In a robot arm, a hollow corner piece turns the line of the arm by 90° between the elbow drive and the forearm. Both neighbours enter it with equal spigots, Ø103.94 and 12 mm long, whose end faces stand 62 mm from the point where the two axes cross. Each spigot has 16 radial M4 threads at 67.5 mm and a Ø5 dowel in that row, standing out 4.5 mm toward the other leg. A 12 mm rubber band, Ø111.8 inside when loose, covers each row of screws. Three cable cores with Ø3.8 plugs are led round the corner by hand at assembly, and a separate cover closes the corner afterwards. The drive's peak is 204 N m; its brake, if it drops in at speed, can put 360 N m on the corner for a moment. It works indoors, close to people; 30 are made each year.

A hollow mitred corner is awkward to cut from solid, and 30 a year will not carry a die. It is therefore sand cast in A356 with a core, and only the ends, the cover's face and the threads are machined.

The legs are Ø118 with 5 mm walls. In a plain leg, 360 N m of torsion gives 360,000 / 96,200 = 3.7 MPa. The opening breaks that closed tube as far as 36 mm along the leg. Were only the two side walls left there, as strips of 5 x 60 mm set 105 mm apart, each would take 360,000 / 105 = 3,430 N and bend at 3,430 x 36 / 3,000 = 41 MPa. Even untreated A356 yields only at about 80 MPa, so the wall is not set by strength and can spare the corner's opening.

That opening is a flat cut at 45° across the outer corner, 16 mm from the crossing point, where a hand can guide the plugs round the bend. Four cast lugs inside take the cover's M3 screws.

Each end is bored Ø104 for its spigot, with a 2 mm shoulder as a stop. The collar outside is Ø114, with countersinks for 16 M4 screws sunk under the band, and an open slot for the dowel that sets the angle.

The part in CadQuery (millimetres):

```python
"""Elbow."""

import math
import cadquery as cq

SHEET_HOLE = {3: 3.4, 4: 4.5, 5: 5.5, 6: 6.6, 8: 9, 2: 2.4, 2.5: 2.9}  # ISO 273 clearance holes
PITCH = {2: 0.4, 2.5: 0.45, 3: 0.5, 4: 0.7, 5: 0.8, 6: 1, 8: 1.25, 12: 1.75}
DOWEL_FIT = 0.02
ELBOW_CUT = 16
ELBOW_SCREWS = (62, 72)
LEAD_IN = 0.5

r, wall, branch, branch_r, neck, collar_r, spigot_r = 60, 5, 74, 59, 62, 57, 52
cap_m, cap_seat, cap_screw, lug = 3, 3, 10, 4.5
radials, screw_row, key, m = 16, 67.5, (5, 10), 4
cap_thread = cap_screw - cap_seat + 1.5 * PITCH[cap_m]
key_floor = screw_row - key[0] / 2 - 0.3


def turn(points):
    """Revolves an outline of (radius, z)."""
    return cq.Workplane("XZ").polyline([(-x, z) for x, z in points]).close().revolve(360, (0, 0, 0), (0, 1, 0))


seam = -ELBOW_CUT / math.sqrt(2)
ELBOW_SEAM = cq.Plane(origin=(seam, 0, seam), xDir=(0, 1, 0), normal=(-1, 0, -1))
screw_y, screw_u = ELBOW_SCREWS[0] / 2, -ELBOW_SCREWS[1] / 2

# The leg along z, with the band's seat and the bore for a spigot at its end
leg = turn([
    (0, -r), (branch_r, -r), (branch_r, neck), (collar_r, neck), (collar_r, branch),
    (spigot_r + LEAD_IN, branch), (spigot_r, branch - LEAD_IN), (spigot_r, neck), (0, neck),
])

# The room inside, less a lug for each cap screw; it runs out to the wall
lugs = (
    cq.Workplane(ELBOW_SEAM)
    .workplane(offset=4)
    .pushPoints([(-screw_y - 15, screw_u), (screw_y + 15, screw_u)])
    .slot2D(30 + 2 * lug, 2 * lug)
    .extrude(-(cap_screw + 1) - 4)
)
room = turn([
    (0, -r), (branch_r - wall, -r), (branch_r - wall, spigot_r - 8),
    (spigot_r - 2, spigot_r), (spigot_r - 2, branch), (0, branch),
]).cut(lugs)
leg = leg.cut(room)

# Countersunk heads round a collar, sunk so that the band lies flat over them
head, bore = 1.12 * m, SHEET_HOLE[m] / 2
depth = collar_r - spigot_r + 1
countersink = (
    cq.Workplane("XZ", origin=(collar_r - 0.3, 0, screw_row))
    .polyline([(0.5, 0), (0.5, head + 0.5), (bore - head, bore), (-depth, bore), (-depth, 0)])
    .close()
    .revolve(360, (0, 0, 0), (1, 0, 0))
)
for k in range(radials):
    leg = leg.cut(countersink.rotate((0, 0, 0), (0, 0, 1), 360 * (k + 0.5) / radials))

# Open to the collar's end, for the spigot's dowel; the band hides it
key_slot = cq.Workplane("XY", origin=(spigot_r - 1, 0, key_floor)).box(
    collar_r - spigot_r + 2, key[0] + DOWEL_FIT, branch - key_floor, centered=(False, True, False)
)
leg = leg.cut(key_slot)

# Trim the leg to the mitre and to the cap's seam
wedge = (
    cq.Workplane("XZ")
    .polyline([(seam, seam), (120, 120), (seam - 120, seam + 120)])
    .close()
    .extrude(100, both=True)
)
leg = leg.intersect(wedge)

# Blind threads for the cap screws
for d, thread_depth in ((cap_m, cap_thread), (cap_m - PITCH[cap_m], cap_thread + 2 * PITCH[cap_m])):
    thread = (
        cq.Workplane(ELBOW_SEAM)
        .pushPoints([(-screw_y, screw_u), (screw_y, screw_u)])
        .circle(d / 2)
        .extrude(-thread_depth)
    )
    leg = leg.cut(thread)

# Two like legs, along x and along z, that meet in a mitre
result = leg.union(leg.mirror((-1, 0, 1), (0, 0, 0)))
```
